Each finger of an air gripper has an inner half that swings on a pin and carries an exchangeable jaw. Design that inner half. From the pivot axis, x runs to the tip and y outward.

- Pivot: 3 m6 pin in a slot 8 mm wide.
- Drive: a greased hard wedge flank, sloping 10°, pushes outward at x -12.9, y -2.3 when the finger is parallel. It presses with up to 180 N and slides 30 times a minute over two shifts.
- Swing: 6.4° open to 1.7° past parallel.
- Return: a rubber ring of 2.6 mm cord crosses the outer side at x -12.5 and pulls inward. On both sides of the slot it lies in a round groove, whose floor is 15.6 mm in diameter and centred 5 mm inward of the pivot.
- Jaw: it starts at x 4.2 with a bevel, and its flat face lies at y 1 from x 5.1. It has holes for 3 mm dowels at x 7 and 18 and an M3 thread at x 12.5.
- Load: 37 N outward at x 54.5.
- 400 a year.

Wear at the wedge and the pivot decides the material: 16MnCr5, milled from flat bar, case-hardened at heel and pivot, then ground at pivot, heel and sides.

The wedge bears on a heel of 5 mm radius, raised 0.4 mm so that the grinding wheel touches nothing else. Its line is 7.3 mm long after the edge chamfers, and 180 N gives about 420 MPa, which a hardened face carries. A 2 mm radius at the tail's corner leads the wedge in.

The lever is 7.92 mm wide, so it swings in the slot with 0.08 mm of play. In front it is 4.5 mm thick. At the rear dowel hole, 37 N × 47.5 mm over 16 mm³ is 110 MPa.

Both dowels are pressed into the lever, so they stay when the jaw is changed. The ring's seat is crowned to keep the rubber off the lever's edges. The crown's radius is 4.7 mm: at 1.7° past parallel the ring leaves it 3.87 mm from the middle, and the lever's side is at 3.96 mm. From a 5 mm crown with its top at y 4.7 the ring would part only at 4.17 mm, so the rubber would bend over a sharp edge. The 4.7 mm crown has its top at y 4.8, for the slot's sake: at 6.4° open the ring leaves the round groove's floor 4.19 mm from the middle, and the slot's edge is at 4 mm. With the top at y 4.7 that would be 3.89 mm, and the rubber would bend over the slot's edge instead.

The model, in build123d:

```python
"""Finger lever."""

from math import sqrt
from build123d import *

EDGE = 0.3  # broken edges and lead-ins
SLOT_W = 8
PIN_D = 3
PIVOT_PLAY = 0.03
SIDE_PLAY = 0.08
DOWEL_PRESS = 0.02
FINGER_W = SLOT_W - SIDE_PLAY
TAIL_L, LEVER_L, LEVER_BACK, LAP_Y = 15, 21, 5.5, 1
BOSS_R, BLEND_R, TAIL_FACE = 3.5, 1.6, -2
TAIL_CORNER_R = 2  # leads the wedge in
HEEL_R, HEEL_BACK, HEEL_RISE = 5, 12, 0.4  # the raised, ground heel lies on the wedge along a line across its whole width
HEEL_Y = TAIL_FACE - HEEL_RISE + HEEL_R
RING_BACK, RING_SEAT_W = 12.5, 3
RING_SEAT_Y, RING_CROWN_R = 4.8, 4.7  # crowned to keep the ring off the lever's edges, and high enough to keep it off the slot's
SCREW_AT, DOWEL_OFFSET = 12.5, 5.5
DOWELS_AT = (SCREW_AT - DOWEL_OFFSET, SCREW_AT + DOWEL_OFFSET)
SCREW_HOLE_D = 3.4


def lever_outline(stock=0):
    """The lever seen along its pivot; stock is left on the heel for grinding."""
    heel = HEEL_R + stock
    heel_start = (sqrt(heel**2 - (HEEL_Y - TAIL_FACE) ** 2) - HEEL_BACK, TAIL_FACE)
    heel_end = (-TAIL_L, HEEL_Y - sqrt(heel**2 - (TAIL_L - HEEL_BACK) ** 2))
    with BuildSketch() as sketch:
        with BuildLine():
            Polyline(heel_start, (0, TAIL_FACE), (0, LAP_Y), (LEVER_L, LAP_Y), (LEVER_L, LEVER_BACK), (-TAIL_L, LEVER_BACK), heel_end)
            RadiusArc(heel_start, heel_end, heel)
        make_face()
        Circle(BOSS_R)
        fillet(sketch.vertices().sort_by_distance(heel_end)[0], TAIL_CORNER_R)
        roots = [heel_start, (-sqrt(BOSS_R**2 - TAIL_FACE**2), TAIL_FACE), (sqrt(BOSS_R**2 - LAP_Y**2), LAP_Y)]
        for root in roots:
            fillet(sketch.vertices().sort_by_distance(root)[0], BLEND_R)
    return sketch.sketch


back = Plane((0, LEVER_BACK, 0), x_dir=(1, 0, 0), z_dir=(0, 1, 0))
with BuildPart() as lever:
    extrude(lever_outline(), amount=FINGER_W / 2, both=True)
    Hole((PIN_D + PIVOT_PLAY) / 2)
    # lead-ins for the slot and the pin
    chamfer(lever.faces().filter_by(Axis.Z).edges(), EDGE)
    # seat for the return ring
    with BuildSketch() as seat:
        with Locations((-RING_BACK, RING_SEAT_Y + RING_SEAT_W)):
            SlotOverall(2 * RING_SEAT_W, RING_SEAT_W, rotation=90)
    revolve(seat.sketch, Axis((0, RING_SEAT_Y - RING_CROWN_R, 0), (1, 0, 0)), mode=Mode.SUBTRACT)
    with Locations(back):
        with Locations(*[(x, 0) for x in DOWELS_AT]):
            CounterSinkHole((PIN_D - DOWEL_PRESS) / 2, PIN_D / 2 + EDGE, depth=LEVER_BACK - LAP_Y, counter_sink_angle=90)
        with Locations((SCREW_AT, 0)):
            CounterSinkHole(SCREW_HOLE_D / 2, SCREW_HOLE_D / 2 + EDGE / 2, depth=LEVER_BACK - LAP_Y, counter_sink_angle=90)

result = lever.part
```
